- First gear of a micro servo, fixed on the motor's shaft: Ø0.8, ending 1.6 mm above the motor's front face (datum).
- Drives a 16-tooth wheel 2.29 times slower. Wheel: module 0.3, 25°, shift −0.7, tip Ø4.98, from 0.92 to 1.52 mm above the datum, centres 3.35 mm.
- The motor's pilot ends at 0.5 mm. Another wheel passes overhead at 1.77 mm.
- Motor and gear are inserted together through a Ø4 hole.
- 24,300 rpm free; 7.4 mN·m at stall; frequent reversals; greased.
- Finest hob in the shop: module 0.3. Yearly need: 6,000.

Seven teeth give the ratio. A shift of 0.25 suits the centres and would put the tip at 2.85. It is turned down to 2.8, which widens the teeth's tips from 0.03 to 0.08 and passes the 4 mm hole easily.

The load is small: 7.4 mN·m on a base radius of 0.95 is about 8 N. Free-cutting brass bears that without hardening, and hobs cleanly at this size.

The gear is 1 mm long, from 0.6 to 1.6 above the motor. It covers the wheel's 0.6 face with room for axial error, stays 0.1 off the pilot and 0.17 under the wheel overhead.

There is no space for a hub, key or set screw. The bore is therefore 0.785 and presses onto the shaft with 0.015 of grip. The root is 1.5 across, so 0.36 of brass remains round the bore, backed by the steel shaft.

CAD program (CadQuery, mm):

```python
"""Motor pinion. z = 0 is its lower end, 0.6 above the motor's front face."""

from math import acos, cos, pi, radians, sin, tan
import cadquery as cq

MOTOR_SHAFT_D = 0.8
MODULE, PRESSURE_ANGLE = 0.3, 25
THINNING = 0.005
MOTOR_PINION = dict(teeth=7, shift=0.25, tip_d=2.8)
MOTOR_GRIP = 0.015
MOTOR_PINION_L = 1


def root_d(teeth, shift):
    return MODULE * (teeth - 2.5 + 2 * shift)


def polar(r, angle):
    return r * cos(angle), r * sin(angle)


def tooth_outline(teeth, shift, tip_d, thinning=THINNING):
    """Involute teeth between root and tip, the first one on +x."""
    tip, root = tip_d / 2, root_d(teeth, shift) / 2
    alpha, pitch = radians(PRESSURE_ANGLE), 2 * pi / teeth
    base = MODULE * teeth / 2 * cos(alpha)
    at_base = (pi / 2 + 2 * shift * tan(alpha) - thinning / MODULE) / teeth + tan(alpha) - alpha
    start = max(root, base)
    middle = (start + tip) / 2

    def flank(r, side, tooth):
        roll = acos(min(base / r, 1))
        return polar(r, tooth * pitch + side * (at_base - tan(roll) + roll))

    outline = cq.Workplane("XY").moveTo(*flank(root, -1, 0))
    for k in range(teeth):
        if root < start:
            outline = outline.lineTo(*flank(start, -1, k))
        outline = (
            outline.threePointArc(flank(middle, -1, k), flank(tip, -1, k))
            .threePointArc(polar(tip, k * pitch), flank(tip, 1, k))
            .threePointArc(flank(middle, 1, k), flank(start, 1, k))
        )
        if root < start:
            outline = outline.lineTo(*flank(root, 1, k))
        outline = outline.threePointArc(polar(root, (k + 0.5) * pitch), flank(root, -1, k + 1))
    return outline.close()


result = (
    tooth_outline(**MOTOR_PINION)
    .moveTo(0, 0)
    .circle((MOTOR_SHAFT_D - MOTOR_GRIP) / 2)
    .extrude(MOTOR_PINION_L)
)
```
